The frame of an electric slider carries two guide rails and joins the housings at its ends, whose faces stand 420 mm apart; 3,000 are needed a year. Measured from the middle of its underside, the rails (12 mm wide, 418 long, M3 screws at 25 pitch) lie at y ±27.5, z 8; M5 bolts to the machine pass at x −190, −10 and 190, y ±56.5, and two 5 mm pins in the machine locate the underside at x ±170, y 0; each housing brings four M4 screws at y ±54.5, z 8 and 28, and two 4 mm dowels at y ±56.5, z 18. The table runs inside on an 85 mm wide foot up to z 26, rises through the top on a 67 mm neck, and overhangs from z 45; an 82 mm steel sealing band lies at z 44.2 on 3 × 1.5 mm magnetic strips at y ±39.2, flat switches of 2.8 × 4 mm fit along both sides, and the frame takes 540 N of payload and 595 N of thrust amid falling chips.

Everything except the holes runs the full length, so the body is one 6063-T6 extrusion, sawn, milled on base, ends and rail seats, and anodised. The end faces stay bare, because the frame is earthed through them to the housing of the 200 V motor.

The inside is 88 mm wide, 1.5 mm clear of the foot on each side. The slot is 72 mm, which leaves 2.5 mm beside the neck and lets the band overlap each lip by 5 mm. The lips carry grooves for the magnetic strips.

A ridge stands 2 mm above each rail seat. The far rail is pushed against its ridge; the near one has 0.5 mm of room, so that the table can set it parallel.

Shoulders 35.5 mm high stand outside the 100 mm wide deck, where the M5 bolts can be reached from above. A round groove of 4.2 mm with a 3 mm mouth takes the switches on each side.

The dowel holes are 0.02 mm tight and held within a position zone of 0.05 mm from the rail seats, because they set the height of the screw.

The part in CadQuery (millimetres):

```python
"""Body."""

from math import radians, tan
import cadquery as cq

PITCH = {2.5: 0.45, 3: 0.5, 4: 0.7, 5: 0.8, 6: 1}
CLEARANCE = {2.5: 2.9, 3: 3.4, 4: 4.5, 5: 5.5}
SKIM = 0.3  # on extruded faces that are milled flat
LEAD_IN = 0.3
BODY_L, BODY_W, SHOULDER_Z = 420, 126, 35.5
DECK_W, DECK_Z = 100, 44.5
EDGE_R, BASE_CHAMFER = 3, 1
FLANK_DEPTH, FLANK_Z = 2.5, (5, 7, 29)
SWITCH_D, SWITCH_MOUTH, SWITCH_Y, SWITCH_Z = 4.2, 3, 47.7, 39.3  # C-slot for flat D-M9 auto switches, 2.8 x 4: they drop in edgewise, and lock after a quarter turn
ROOM_W, FLOOR_Z, MOUTH_W, LIP_Z = 88, 8.5, 72, (36, 40.5)
RIDGE_Y, RIDGE_Z = (16.5, 18), 10  # ridge beside each rail; only the far one is a datum
SEAT_W, SEAT_Z, RAIL_FLOAT = 13, 8, 0.5  # rail seats; the near rail is free to follow the table
MOUNT_X, MOUNT_Y = (-190, -10, 190), 56.5  # for the user's M5 bolts
LOCATE_D, LOCATE_DEPTH, LOCATE_SLOT = 5, 5, 6  # hole and slot for ISO 2338 pins, in base and table
LOCATE_X = 170
TIE_Y = 54.5
TIE_Z = (8, 28)
TIE_THREAD = 11.5
DOWEL_D = 4
DOWEL_Y = 56.5
DOWEL_Z = 18
DOWEL_DEPTH = 7
DOWEL_GRIP = 0.02
BAND_SEAT_W = 83
BAND_Z = 44.2
STRIP_T = 1.5
STRIP_Y = 39.2
STRIP_GROOVE = 3.4
RAIL_W = 12
RAIL_H = 8
RAIL_Y = 27.5
RAIL_PITCH = 25
RAIL_HOLES = 17
SIDES = (-1, 1)
MOUNT_HOLES = [(x, s * MOUNT_Y) for s in SIDES for x in MOUNT_X]
RAIL_X = [(k - (RAIL_HOLES - 1) / 2) * RAIL_PITCH for k in range(RAIL_HOLES)]
RAIL_SCREWS = [(x, s * RAIL_Y) for s in SIDES for x in RAIL_X]
TIES = [(s * TIE_Y, z) for s in SIDES for z in TIE_Z]
DOWELS = [(s * DOWEL_Y, DOWEL_Z) for s in SIDES]  # two in each joint set the housing's bearing in line with the rails


def outline(corners):
    """A sketch through corners (u, v) or (u, v, radius)."""
    sketch = cq.Sketch().polygon([c[:2] for c in corners + corners[:1]])
    for u, v, radius in (c for c in corners if len(c) == 3):
        corner = cq.selectors.NearestToPointSelector((u, v, 0))
        sketch = sketch.reset().vertices(corner).fillet(radius)
    return sketch.reset()


def symmetric(half):
    return half + [(-c[0], *c[1:]) for c in reversed(half)]


def turned(steps):
    """A solid of revolution about z through (diameter, z)."""
    profile = cq.Workplane("XZ").polyline([(d / 2, z) for d, z in steps]).close()
    return profile.revolve(360, (0, 0), (0, 1)).val()


def drill_point(d):
    return d / 2 / tan(radians(70))


def tap_drill_depth(d, thread):
    return thread + 3 * PITCH[d]


def tapped(d, thread):
    """A blind coarse thread with its core hole, down from z = 0."""
    core, depth = d - PITCH[d], tap_drill_depth(d, thread)
    return turned([(0, 0), (d, 0), (d, -thread), (core, -thread), (core, -depth), (0, -depth - drill_point(core))])


def drilled(d, depth):
    """A blind hole with a lead-in, down from z = 0."""
    return turned([(0, 0), (d + 2 * LEAD_IN, 0), (d, -LEAD_IN), (d, -depth), (0, -depth - drill_point(d))])


def facing(x, way, points):
    """Places on an end face at x whose z looks along way * X, at each (y, z)."""
    return [cq.Location((x, y, z), (0, 90 * way, 0)) for y, z in points]


def body_section():
    side, deck, room, datum = BODY_W / 2, DECK_W / 2, ROOM_W / 2, RAIL_Y - RAIL_W / 2 + SKIM
    section = outline(symmetric([
        (side - BASE_CHAMFER, 0), (side, BASE_CHAMFER), (side, FLANK_Z[0]), (side - FLANK_DEPTH, FLANK_Z[1]),
        (side - FLANK_DEPTH, FLANK_Z[2], 0.5), (side, FLANK_Z[2], 0.4), (side, SHOULDER_Z, EDGE_R), (deck, SHOULDER_Z, 0.4),
        (deck, DECK_Z, EDGE_R), (BAND_SEAT_W / 2, DECK_Z), (BAND_SEAT_W / 2, BAND_Z), (MOUTH_W / 2, BAND_Z, 0.4),
        (MOUTH_W / 2, LIP_Z[1], 1), (room, LIP_Z[0], 3), (room, FLOOR_Z, 2),
        (datum, FLOOR_Z), (datum, RIDGE_Z), (RIDGE_Y[1], RIDGE_Z, 1), (RIDGE_Y[0], FLOOR_Z, 1)]))
    return (
        section
        .push([(s * SWITCH_Y, SWITCH_Z) for s in SIDES]).circle(SWITCH_D / 2, mode="s").reset()
        .push([(s * deck, SWITCH_Z) for s in SIDES]).rect(SWITCH_D, SWITCH_MOUTH, mode="s").reset()
        .push([(s * STRIP_Y, BAND_Z) for s in SIDES]).rect(STRIP_GROOVE, 2 * STRIP_T, mode="s").reset()
    )


tie_hole, dowel_hole = tapped(4, TIE_THREAD), drilled(DOWEL_D - DOWEL_GRIP, DOWEL_DEPTH)

seats = (
    cq.Workplane("XY", origin=(0, 0, SEAT_Z))
    .pushPoints([(0, s * (RAIL_Y + (SEAT_W - RAIL_W) / 2)) for s in SIDES])
    .rect(BODY_L, SEAT_W)
    .extrude(RAIL_H)
)
near_seat = (
    cq.Workplane("XY", origin=(0, RAIL_FLOAT - RAIL_Y, SEAT_Z))
    .rect(BODY_L, RAIL_W)
    .extrude(RAIL_H)
)

body = (
    cq.Workplane("YZ")
    .placeSketch(body_section())
    .extrude(BODY_L / 2, both=True)
    .cut(seats)
    .cut(near_seat)
    .cut(cq.Workplane("XY").pushPoints(RAIL_SCREWS).circle(3 / 2).extrude(SEAT_Z))
    .cut(cq.Workplane("XY").pushPoints(MOUNT_HOLES).circle(CLEARANCE[5] / 2).extrude(DECK_Z))
    .cut(cq.Workplane("XY").center(LOCATE_X, 0).circle(LOCATE_D / 2).extrude(LOCATE_DEPTH))
    .cut(cq.Workplane("XY").center(-LOCATE_X, 0).slot2D(LOCATE_SLOT, LOCATE_D).extrude(LOCATE_DEPTH))
)
for e in SIDES:
    for place in facing(e * BODY_L / 2, e, TIES):
        body = body.cut(cq.Workplane(obj=tie_hole.moved(place)))
    for place in facing(e * BODY_L / 2, e, DOWELS):
        body = body.cut(cq.Workplane(obj=dowel_hole.moved(place)))

result = body
```
